A steered, driven wheel hangs on one side of this upright plate. Measure back (y) and up (z) from the floor under the axle. The hub sits at z = 350 with a 90 mm pilot and six M8 screws on 116 mm. The gearmotor's output lies 539 mm from the hub, 35 degrees forward of upright, with a 52 mm boss and four M8 screws on a level 96 mm square; it must move 6 mm nearer and 26 mm farther to tension the chain. A level top plate joins at z = 900 from y = -200 to 215. On the far face a chain case, 56 mm deep, is welded along the chain, and a hood covers the gearmotor. A 9.53 mm flange, as deep as the case, is welded to the same face along the rear edge, from the case up to z = 900. A controller needs two M4 screws 138 mm apart about y = 128, z = 805. The tyre brings 3.3 kN up, 1.4 kN sideways and 2.2 kN of thrust. Twenty a year, in mud.

The sideways force is the hard one. At z = 760 it bends the plate with 1.4 kN x 0.76 m = 1.06 kN m. A bare plate 635 mm wide and 4.76 mm thick would see about 440 MPa from that alone and yield. So the plate isn't asked to do it alone: its outline follows the chain case, whose walls stiffen it, and it spreads at the top to the full length of the top plate.

It is laser-cut from 4.76 mm S355, so hub seat, screw holes and slots come out of one cut in true relation. The hub seat is 90.3 mm. Boss and gearmotor screws get slots along the chain's line, with 32 mm of travel. The controller's two holes are tapped M4.

Behind the case the plate mainly links it to the top plate's rear end. Diamond windows with 5 mm webs between them take weight out there. The rear edge turns upright through a 100 mm radius, round which the edge flange is bent. That flange stiffens the latticed part against the sideways force, where the case's walls don't reach.

The part in FreeCAD (millimetres):

```python
"""Carrier plate."""

import math
import FreeCAD as App
import Part
from FreeCAD import Vector

INCH = 25.4
T3 = 3.04
T5 = 4.76
CLEAR = {3: 3.4, 4: 4.5, 6: 6.6, 8: 9, 10: 11, 12: 13.5}  # clearance holes
FRONT_R = 350
PLATE_OUT = -127
PLATE_IN = PLATE_OUT - T5
CHAIN_PITCH = INCH
SMALL_TEETH = 10
FRONT_TEETH = 17
FRONT_LINKS = 56
FRONT_LEAN = 35  # of the front chain from upright
HUB_PILOT = 90
HUB_PCD = 116
HUB_SCREWS = 6
GEARBOX_HOLES = 48
SLACKEN = 6
TIGHTEN = 26
OUTPUT_BOSS_D = 52


def pitch_radius(teeth):
    return CHAIN_PITCH / 2 / math.sin(math.pi / teeth)


def centres(teeth, run):
    return math.hypot(run * CHAIN_PITCH, pitch_radius(teeth) - pitch_radius(SMALL_TEETH))


def wrap_start(teeth, run):
    """The angle at which the chain's tight run meets both sprockets."""
    return math.degrees(math.asin((pitch_radius(teeth) - pitch_radius(SMALL_TEETH)) / centres(teeth, run)))


def free_run(teeth, links):
    """Pitches in each free run of a taut chain of so many links."""
    run = links / 2
    for _ in range(6):
        run = (links - (teeth + SMALL_TEETH) / 2 - (teeth - SMALL_TEETH) * wrap_start(teeth, run) / 180) / 2
    return run


FRONT_RUN = free_run(FRONT_TEETH, FRONT_LINKS)


def polar(r, degrees):
    return r * math.cos(math.radians(degrees)), r * math.sin(math.radians(degrees))


DIAMOND_W, DIAMOND_H, DIAMOND_WEB = 41, 72, 5
CARRIER_TOP = 900
CARRIER_BACK = 215
CASE_LOW = 255
HEAD_BACK, HEAD_FRONT, HEAD_R, HEAD_CHIN, CASE_BACK = -200, -390, 18, (-422, 740), -248
CASE = [(CASE_BACK, CARRIER_TOP), (HEAD_FRONT, CARRIER_TOP), HEAD_CHIN, (-75, CASE_LOW), (100, CASE_LOW), (125, 330)]
CARRIER_KNEE = (CARRIER_BACK, 700, 100)
CARRIER_DRIVER = (128, 805)
UNITS = {  # length, width, height, cooling fins
    "Traction controller": (150, 90, 45, 7), "Steering driver": (120, 60, 35, 5), "Winch driver": (90, 46, 35, 4),
    "Solar regulator": (150, 48, 50, 4), "Converter": (90, 44, 35, 4), "Vision computer": (150, 46, 50, 4), "Contactor": (150, 56, 46, 0),
    "Fuse block": (150, 64, 46, 0), "Safety relay": (90, 44, 35, 0), "Charger": (200, 140, 70, 9),
}
UNIT_EAR = 12


def unit_holes(name):
    return [(s * (UNITS[name][0] - UNIT_EAR) / 2, 0) for s in (-1, 1)]


def ring_of(pcd, count, start=0):
    return [polar(pcd / 2, start + 360 * k / count) for k in range(count)]


def corners_of(width, height):
    return [(a * width / 2, b * height / 2) for a in (-1, 1) for b in (-1, 1)]


def moved(points, a, b):
    return [(p + a, q + b) for p, q in points]


def outline(corners):
    """A closed outline through corners (a, b), or (a, b, radius) where they are rounded."""
    points = [Vector(*c[:2]) for c in corners]
    bends = []  # the points where each corner starts and ends, with an arc's middle between them
    for i, corner in enumerate(corners):
        p = points[i]
        if len(corner) == 2:
            bends.append([p])
            continue
        radius = corner[2]
        u = (points[i - 1] - p).normalize()
        v = (points[(i + 1) % len(points)] - p).normalize()
        half = u.getAngle(v) / 2
        setback = radius / math.tan(half)
        middle = p + (u + v).normalize() * (radius / math.sin(half) - radius)
        bends.append([p + u * setback, middle, p + v * setback])
    edges = []
    for bend, following in zip(bends, [*bends[1:], bends[0]]):
        if len(bend) == 3:
            edges.append(Part.Arc(*bend).toShape())
        edges.append(Part.LineSegment(bend[-1], following[0]).toShape())
    return Part.Face(Part.Wire(edges))


def beside(path, gap):
    """The corners of a line that runs gap to the left of path."""
    ways = [(Vector(*q[:2]) - Vector(*p[:2])).normalize() for p, q in zip(path, path[1:])]
    found = []
    for p, a, b in zip(path, [ways[0], *ways], [*ways, ways[-1]]):
        shift = Vector(-a.y - b.y, a.x + b.x, 0) * (gap / (1 + a.dot(b)))
        found.append((p[0] + shift.x, p[1] + shift.y))
    return found


def lattice(border):
    """Diamond windows whose middles lie inside the convex, anticlockwise border."""
    a0, b0 = min(p[0] for p in border), min(p[1] for p in border)
    spots = [(a0 + (i + j % 2 / 2) * DIAMOND_W, b0 + j * DIAMOND_H / 2) for j in range(16) for i in range(16)]
    sides = list(zip(border, [*border[1:], border[0]]))
    inside = [s for s in spots if all((q[0] - p[0]) * (s[1] - p[1]) >= (q[1] - p[1]) * (s[0] - p[0]) for p, q in sides)]
    shrink = 1 - DIAMOND_WEB * math.hypot(1 / DIAMOND_W, 1 / DIAMOND_H)
    w, h = shrink * DIAMOND_W / 2, shrink * DIAMOND_H / 2
    return [outline(moved([(w, 0), (0, h), (-w, 0), (0, -h)], *s)) for s in inside]


def holes(points, diameter):
    return [Part.Face(Part.Wire(Part.makeCircle(diameter / 2, Vector(a, b, 0)))) for a, b in points]


def slot(start, end, diameter):
    """A slot between the centres of its two round ends."""
    along = (end - start).normalize() * (diameter / 2)
    side = Vector(-along.y, along.x, 0)
    return Part.Face(Part.Wire([
        Part.LineSegment(start - side, end - side).toShape(),
        Part.Arc(end - side, end + along, end + side).toShape(),
        Part.LineSegment(end + side, start + side).toShape(),
        Part.Arc(start + side, start - along, start - side).toShape(),
    ]))


def drive_holes(axle_z, distance, lean, turn, reach=TIGHTEN):
    """Holes of a chain plate: the hub's seat and screws, and slots in which the gearbox tightens the chain."""
    axle = Vector(0, axle_z, 0)
    along = Vector(*polar(1, 90 + lean))
    found = holes([(0, axle_z)], HUB_PILOT + 0.3)
    found += holes(moved(ring_of(HUB_PCD, HUB_SCREWS), 0, axle_z), CLEAR[8])
    slack = axle + along * (distance - SLACKEN)
    found.append(slot(slack, axle + along * (distance + reach), OUTPUT_BOSS_D + 0.6))
    turned = App.Rotation(Vector(0, 0, 1), turn)
    for corner in corners_of(2 * GEARBOX_HOLES, 2 * GEARBOX_HOLES):
        start = slack + turned.multVec(Vector(*corner))
        found.append(slot(start, start + along * (SLACKEN + TIGHTEN), CLEAR[8]))
    return found


CHIN_MITRE = 0.75 * T3  # the case's wall starts where it touches the hood's edge


def head_line():
    return [(HEAD_BACK, CARRIER_TOP), (HEAD_FRONT, CARRIER_TOP, HEAD_R), HEAD_CHIN]


def on_case(side, distance):
    """A point on a side of the case, so far from its first corner, or back from its last."""
    a, b = Vector(*CASE[side]), Vector(*CASE[(side + 1) % len(CASE)])
    point = (a if distance > 0 else b) + (b - a).normalize() * distance
    return point.x, point.y


back, brow, chin = beside(head_line(), T3)  # it lies under the hood
plate = outline([(CARRIER_BACK, CARRIER_TOP), (HEAD_BACK, CARRIER_TOP), back, (*brow, HEAD_R - T3), chin, on_case(2, CHIN_MITRE),
                 *[(*p, 2 * T3) for p in CASE[3:5]], CASE[5], CARRIER_KNEE])
openings = drive_holes(FRONT_R, centres(FRONT_TEETH, FRONT_RUN), FRONT_LEAN, -90)
openings += lattice([(92, 450), (122, 450), (178, 700), (-70, 700)])
openings += holes(moved(unit_holes("Traction controller"), *CARRIER_DRIVER), 4)

thickness = Vector(0, 0, T5)
part = plate.extrude(thickness).cut([o.extrude(thickness) for o in openings])

# stand the plate up: x to y, y to z, thickness to x
part.Placement = App.Placement(Vector(PLATE_IN, 0, 0), App.Rotation(Vector(1, 1, 1), 120))

result = part
Part.show(result)
```
